In a snap-off knife this part guides the blade and gives the lock its teeth; it works in damp and paper dust, and 500,000 are made yearly. From the nose tip (x = 0), the middle (y = 0) and the inner floor (z = 0), it fits a seat 10.8 mm wide from z = -0.5 to 3, which stops it at x = 123.5 and has a pocket 5.2 mm wide and 0.7 mm deep whose front wall is at x = 95.85; a cap's barb, 5 mm wide, hooks 0.5 mm into the floor between x = 115 and 116.85. Inside runs a slider 9.4 mm wide and 2.3 mm high, with a 5.3 mm neck through the top, which must stop with its tip at x = 7.25; it carries a 9 mm blade, 0.38 to 0.43 mm thick, on z = 2, with at most 0.3 mm of play at the nose, and, pointing toward -y, a tooth of 0.75 mm radius that locks every 5 mm from x = 40 to 110 against 40 N.

Teeth that hold 40 N, and the damp, point to stainless sheet: 304, 0.5 mm thick, blanked, drawn to a trough and pierced, with its lips curled in last over a mandrel. The inside is 9.8 x 2.5 mm, and the lips leave 5.5 mm for the neck.

From x = 10.5 to 4 the floor rises in a ramp, which also stops the slider. Ahead of it a 0.55 mm slot holds the blade, with 0.17 mm of play at most.

One lip has 17 notches at 5 mm pitch, 1.5 mm deep, with 40° flanks. Their roots have a 0.7 mm radius, just under the tooth's, so the tooth seats on both flanks and not on the bottom. The other lip is plain. Both flare at the rear to let the slider in.

A tang 14 mm long, bent down 2°, drops 14 x tan 2° = 0.5 mm into the seat's pocket. A window of 2.5 x 6 mm takes the cap's barb.

The part in FreeCAD (millimetres):

```python
"""Channel."""

import FreeCAD as App
import Part
from FreeCAD import Vector
from math import cos, pi, radians, sin, tan

EDGE_R = 0.5
PITCH = 5
CHANNEL_L, CHANNEL_W, LIP_GAP = 123.5, 10.8, 5.5
SHEET, BEND_R, INSIDE = 0.5, 0.5, 2.5
NOSE_L, NOSE_GAP, NOSE_ANGLE, NOSE_R, SHOULDER_L = 10, 2.8, 27, 4, 1.2
FIRST_NOTCH, NOTCHES, FLANK, CREST_R, ROOT_R = 35, 17, 40, 1.2, 0.7
BED_L, RAMP_L = 4, 6.5
BLADE_SLOT, HEM_R = 0.55, 0.25  # for standard blades of 0.38 to 0.43
TANG_X, TANG_L, TANG_W, TANG_ANGLE, SLIT_W = 96, 14, 4, 2, 0.6  # sprung barb that catches in the handle
CATCH_X, CATCH_L, CATCH_W = 115.6, 2.5, 6  # window for the cap's barb
TOP, BED_Z = INSIDE + SHEET, INSIDE - BLADE_SLOT
NOSE_POINT = NOSE_R * (1 - 1 / cos(radians(NOSE_ANGLE)))  # before rounding, like CREST and ROOT
FLANK_SLOPE = tan(radians(FLANK))
CREST = LIP_GAP / 2 + CREST_R * (1 - 1 / cos(radians(FLANK)))
ROOT = CREST + PITCH / 2 * FLANK_SLOPE


def rounded(corners, origin, rotation=App.Rotation()):
    """An outline through corners, each with its own radius."""
    placement = App.Placement(origin, rotation)
    bends = []
    for i, (x, y, r) in enumerate(corners):
        corner = Vector(x, y, 0)
        back = (Vector(*corners[i - 1][:2], 0) - corner).normalize()
        ahead = (Vector(*corners[(i + 1) % len(corners)][:2], 0) - corner).normalize()
        half = back.getAngle(ahead) / 2
        start = corner + back * (r / tan(half))
        middle = corner + (back + ahead).normalize() * (r / sin(half) - r)
        end = corner + ahead * (r / tan(half))
        bends.append([placement.multVec(point) for point in (start, middle, end)])
    edges = []
    for i, (start, middle, end) in enumerate(bends):
        if corners[i][2]:
            edges.append(Part.Arc(start, middle, end).toShape())
        edges.append(Part.LineSegment(end, bends[(i + 1) % len(bends)][0]).toShape())
    return Part.Wire(edges)


def lip_edge(toothed):
    """A lip's free edge from nose to rear: x, distance from the middle, corner radius."""
    edge = [(0, NOSE_GAP / 2, 0), (NOSE_L, NOSE_GAP / 2, EDGE_R), (NOSE_L + SHOULDER_L, LIP_GAP / 2, EDGE_R)]
    flare = ROOT - LIP_GAP / 2 if toothed else EDGE_R  # leads the slider in at the rear
    if toothed:
        edge.append((FIRST_NOTCH - flare / FLANK_SLOPE, LIP_GAP / 2, EDGE_R))
        for k in range(NOTCHES):
            x = FIRST_NOTCH + k * PITCH
            edge += [(x, ROOT, ROOT_R), (x + PITCH / 2, CREST, CREST_R)]
        edge[-1] = (x + flare / FLANK_SLOPE, LIP_GAP / 2, CREST_R)
    return edge + [(CHANNEL_L - flare / FLANK_SLOPE, LIP_GAP / 2, CREST_R), (CHANNEL_L, LIP_GAP / 2 + flare, 0)]


def nose_x(y):
    """Where the pointed nose ends, at y from the middle."""
    return NOSE_POINT + abs(y) * tan(radians(NOSE_ANGLE))


def pointed():
    """What lies behind the pointed nose."""
    plan = [(nose_x(y), y, r) for y, r in ((CHANNEL_W, 0), (0, NOSE_R), (-CHANNEL_W, 0))]
    plan += [(CHANNEL_L, -CHANNEL_W, 0), (CHANNEL_L, CHANNEL_W, 0)]
    return Part.Face(rounded(plan, Vector(0, 0, -CHANNEL_W))).extrude(Vector(0, 0, 2 * CHANNEL_W))


def flattened(solid):
    """A lofted solid with true planes for its flat faces."""
    faces = []
    for face in solid.Faces:
        if face.OuterWire.findPlane():
            face = Part.makeFace([face.OuterWire], "Part::FaceMakerBullseye").Faces[0]
            if face.normalAt(0, 0).dot(face.CenterOfMass - solid.CenterOfMass) < 0:
                face.reverse()
        faces.append(face)
    return Part.makeSolid(Part.makeShell(faces))


def track(wall, roof=INSIDE):
    """The room inside the channel, flat in the nose and full behind the ramp, grown by wall."""
    across = App.Rotation(Vector(1, 1, 1), 120)  # outlines drawn in y and z
    sections = []
    for along in (k / 6 for k in range(7)):
        flat = (1 + cos(pi * along)) / 2
        height = roof - flat * BED_Z
        side, low, high = CHANNEL_W / 2 + wall - SHEET, roof - height - wall, roof + wall
        bend = BEND_R - flat * (BEND_R - HEM_R) + wall
        corners = [(-side, low, bend), (side, low, bend), (side, high, bend), (-side, high, bend)]
        sections.append(rounded(corners, Vector(BED_L + along * RAMP_L, 0, 0), across))
    bed = Part.Face(sections[0]).extrude(Vector(-BED_L, 0, 0))
    rear = Part.Face(sections[-1]).extrude(Vector(CHANNEL_L - BED_L - RAMP_L, 0, 0))
    ramp = flattened(Part.makeLoft(sections, True, False, False, 8))
    return ramp.fuse(bed).fuse(rear).removeSplitter()


def window(x, length, width, radius):
    """A rounded opening through the floor, centred at x."""
    corners = [
        (-length / 2, -width / 2, radius),
        (length / 2, -width / 2, radius),
        (length / 2, width / 2, radius),
        (-length / 2, width / 2, radius),
    ]
    return Part.Face(rounded(corners, Vector(x, 0, 0))).extrude(Vector(0, 0, -SHEET))


# folded section, pressed flat at the nose, where it holds the blade over its whole width
channel = track(SHEET).cut(track(0))

# gap between the toothed lip and the plain one
corners = [(x, -y, r) for x, y, r in lip_edge(True)] + lip_edge(False)[::-1]
gap = Part.Face(rounded(corners, Vector(0, 0, TOP))).extrude(Vector(0, 0, -SHEET - HEM_R))
channel = channel.cut(gap).common(pointed())

# the cap's catch, and the tang in its slit
catch = window(CATCH_X, CATCH_L, CATCH_W, EDGE_R)
slit = window(TANG_X + (TANG_L + SLIT_W) / 2, TANG_L + 3 * SLIT_W, TANG_W + 2 * SLIT_W, SHEET / 2)
lean = radians(TANG_ANGLE)
tip_z = -TANG_L * tan(lean) - SHEET / 2  # middle of the sheet
tip_dx, tip_dz = SHEET / 2 * sin(lean), SHEET / 2 * cos(lean)
miter = SHEET / 2 * tan(lean / 2)
profile = rounded(
    [
        (TANG_X - tip_dx, tip_z + tip_dz, 0),
        (TANG_X + TANG_L - miter, 0, BEND_R + SHEET),
        (TANG_X + TANG_L + 2 * SLIT_W, 0, 0),
        (TANG_X + TANG_L + 2 * SLIT_W, -SHEET, 0),
        (TANG_X + TANG_L + miter, -SHEET, BEND_R),
        (TANG_X + tip_dx, tip_z - tip_dz, 0),
    ],
    Vector(0, -TANG_W / 2, 0),
    App.Rotation(Vector(1, 0, 0), 90),
)
tang = Part.Face(profile).extrude(Vector(0, TANG_W, 0))

result = channel.cut(catch).cut(slit).fuse(tang).removeSplitter()
Part.show(result)
```
